A gripper's drive screw, steel, Tr 10 × 1.5, has to swing two toothed steel sectors at once. Design the piece that joins them.

Origin: the screw's axis, at the height of the sectors' pivots.
- The pivots are at x = ±30.6. Teeth are module 1, 20°, on a 20 mm pitch radius.
- With the gripper open, a tooth of yours must lie at pivot height on each side. Closing turns the sectors 45.9°, as you travel down 16 mm.
- One degree past open, you must meet a fixed stop at z = 20.8. The case's floor is at −18.5.
- Flat aluminium side plates stand 15 mm apart, and nothing else keeps you from turning.

Full grip puts 520 N on each sector. The thread gets grease at assembly and none later. 4,000 a year.

One block with a rack on each side drives both sectors equally. Sliding on a steel screw with little grease calls for phosphor bronze. I mill it from bar.

The racks' pitch lines lie at 30.6 − 20 = 10.6 mm from the axis. Closing uses 16 / 3.14, or about five pitches, above the first tooth. Seven teeth keep one in hand at the shut end.

The block is 22 mm long. When open, its top is at 20.4, so it meets the stop after 0.35 mm, which is one degree. When shut, its lower end stays 0.9 mm off the floor.

All 22 mm are threaded. That is 14.7 turns, or some 320 mm² of flank, so 1,040 N presses with only 3.3 MPa. At 14.8 mm wide it slides between the side plates, which also stop it from turning. About 4.3 mm of bronze remains between thread and tooth roots.

The part in FreeCAD (millimetres):

```python
"""Rack nut. It slides between the cheeks, which are the side plates, and drives both sectors.
The origin is the block's middle. With the gripper open, that lies 9.4 above the sectors' pivots."""

import FreeCAD as App
import Part
from FreeCAD import Vector
from math import pi, radians, tan

CHEEK_GAP = 15
CRANK_PIVOT = Vector(30.6, 54.5, 0)
SIDE_PLAY = 0.2
TEETH = 40
SECTOR_TEETH = 7
SCREW_D = 10
NUT_L = 22
GEAR_W = CHEEK_GAP - SIDE_PLAY
RACK_X = CRANK_PIVOT.x - TEETH / 2

half = [(h, pi / 4 + h * tan(radians(20))) for h in (-1.25, 1.2)]
outline = [(x, -z) for x, z in half] + half[::-1]
points = [Vector(RACK_X + x, -GEAR_W / 2, z) for x, z in outline]
gap = Part.Face(Part.makePolygon(points + points[:1])).extrude(Vector(0, GEAR_W, 0))
gaps = [gap.translated(Vector(0, 0, (i - SECTOR_TEETH / 2) * pi)) for i in range(SECTOR_TEETH + 1)]
gaps += [g.rotated(Vector(0, 0, 0), Vector(0, 0, 1), 180) for g in gaps]

width = 2 * RACK_X + 2
nut = Part.makeBox(width, GEAR_W, NUT_L, Vector(-width / 2, -GEAR_W / 2, -NUT_L / 2))
hole = Part.makeCylinder(SCREW_D / 2, NUT_L + 2, Vector(0, 0, -NUT_L / 2 - 1))
nut = nut.cut(gaps + [hole])

result = nut
Part.show(result)
```
